- Upper half of the case of a video transmitter on a racing quadcopter; it gives off 3 W of heat.
- Datum: centre of the seam between the halves, z up, rear toward +y.
- The lower half is 30.5 x 35 mm, with M1.6 threads at (±12.8, ±14.8). The screws have pan heads, 3.2 mm across and 1.28 mm high.
- A frame plate with an opening 16.4 mm wide over the case's middle lies on it, 6 mm above the seam; ties pull the two together.
- The circuit board lies just under the seam, its long edges at x = ±13.95. It must not rattle. Under its radio module lies a thermal pad, 1 mm thick and squeezed to 0.8 mm, which rests on the lower half's floor and pushes the board up.
- On the board: a display, 6.7 x 8.1 mm, at (-6.2, 3.4), and a button, 3 x 3.8 mm, at (8.3, 5.2). Both reach z = 5.8 and must be reachable from above.
- An antenna jack, 5 mm square, leaves at the rear, centred on the seam. A socket, 8 x 3.2 mm, stands on the seam at the front.
- Crashes, dust; 2,000 a year.

Heat and crashes call for metal, and 2,000 a year don't call for a casting tool. The cover is milled from aluminium 6061, mostly from the seam side.

It is 6 mm high, to meet the frame plate, so nothing may stand proud. The screw heads lie in sinks 3.6 mm wide and 1.5 mm deep, 0.22 mm below the surface.

Walls are 1.8 mm thick at the seam. That puts a ledge 0.5 mm over the board's long edges, which holds the board down against the thermal pad's push, without screws of its own. The roof is 1 mm. Solid corners carry the screws, and the inner corners have a 1.7 mm radius for a 3 mm cutter.

The windows leave 0.15 mm round the display and 0.2 mm round the button. The frame plate's opening ends at x = ±8.2, so it bares only the inner 1.4 mm of the button's 3 mm: a thin blunt pin reaches it, a finger doesn't. At the rear a notch 5.2 mm wide and 2.6 mm high takes the jack's upper half. The front notch, 8.4 x 3.4 mm, clears the socket.

The part in FreeCAD (millimetres):

```python
"""Transmitter cover."""

import math

import FreeCAD as App
import Part
from FreeCAD import Vector

M16_CLEAR = 1.8
VTX_W = 30.5
VTX_L = 35
VTX_COVER_H = 6
VTX_WALL, VTX_FLOOR, VTX_LEDGE, VTX_BOSS, VTX_CORNER_R = 1.2, 1, 0.6, 5, 1.7
VTX_SCREW, VTX_SINK_D, VTX_SINK_DEPTH = (12.8, 14.8), 3.6, 1.5
DISPLAY, BUTTON = (-6.2, 3.4, 7, 8.4, 0.7), (8.3, 5.2, 3.4, 4.2, 1.2)
VIDEO_SOCKET_W, VIDEO_SOCKET_H = 8, 3.2  # five ways, 1.25 mm pitch
SMA_NECK = 5
VTX_SCREWS = [(a * VTX_SCREW[0], b * VTX_SCREW[1]) for b in (-1, 1) for a in (-1, 1)]


def outline(corners):
    """A polygon through (x, y, radius), each square corner rounded by its radius."""
    points = [Vector(x, y, 0) for x, y, _ in corners]
    arcs = []
    for i, (_, _, radius) in enumerate(corners):
        corner = points[i]
        back = (points[i - 1] - corner).normalize()
        ahead = (points[(i + 1) % len(points)] - corner).normalize()
        middle = corner + (back + ahead) * (radius * (1 - math.sqrt(0.5)))
        arcs.append((corner + back * radius, middle, corner + ahead * radius))
    edges = []
    for i, (start, middle, end) in enumerate(arcs):
        edges.append(Part.LineSegment(arcs[i - 1][2], start).toShape())
        edges.append(Part.Arc(start, middle, end).toShape())
    return Part.Face(Part.Wire(edges))


def both_sides(flank):
    """A row of corners, and its mirror image about x = 0."""
    return flank + [(-x, *rest) for x, *rest in flank[::-1]]


def rounded_rectangle(x, y, width, length, radius):
    """A rounded rectangle centred on (x, y)."""
    a, b = width / 2, length / 2
    return outline([
        (x - a, y - b, radius),
        (x + a, y - b, radius),
        (x + a, y + b, radius),
        (x - a, y + b, radius),
    ])


def case_room(wall):
    """The room in a case half, clear of the four screw bosses."""
    x, y, boss = VTX_W / 2 - wall, VTX_L / 2 - wall, VTX_BOSS - VTX_WALL
    quarter = [(x, y - boss, VTX_CORNER_R), (x - boss, y - boss, 1.5), (x - boss, y, VTX_CORNER_R)]
    return outline(both_sides([(a, -b, r) for a, b, r in quarter[::-1]] + quarter))


cover = rounded_rectangle(0, 0, VTX_W, VTX_L, 1).extrude(Vector(0, 0, VTX_COVER_H))
for window in (DISPLAY, BUTTON):
    cover = cover.cut(rounded_rectangle(*window).extrude(Vector(0, 0, VTX_COVER_H)))
cover = cover.cut(case_room(VTX_WALL + VTX_LEDGE).extrude(Vector(0, 0, VTX_COVER_H - VTX_FLOOR)))

sma = SMA_NECK + 0.2
cover = cover.cut(Part.makeBox(sma, 6, sma, Vector(-sma / 2, VTX_L / 2 - 3, -sma / 2)))
video_w = VIDEO_SOCKET_W + 0.4
cover = cover.cut(
    Part.makeBox(video_w, 6, VIDEO_SOCKET_H + 0.2, Vector(-video_w / 2, -VTX_L / 2 - 3, 0))
)

for x, y in VTX_SCREWS:
    cover = cover.cut(Part.makeCylinder(M16_CLEAR / 2, VTX_COVER_H + 2, Vector(x, y, -1)))
    cover = cover.cut(
        Part.makeCylinder(VTX_SINK_D / 2, VTX_SINK_DEPTH + 1, Vector(x, y, VTX_COVER_H - VTX_SINK_DEPTH))
    )

result = cover.removeSplitter()
Part.show(result)
```
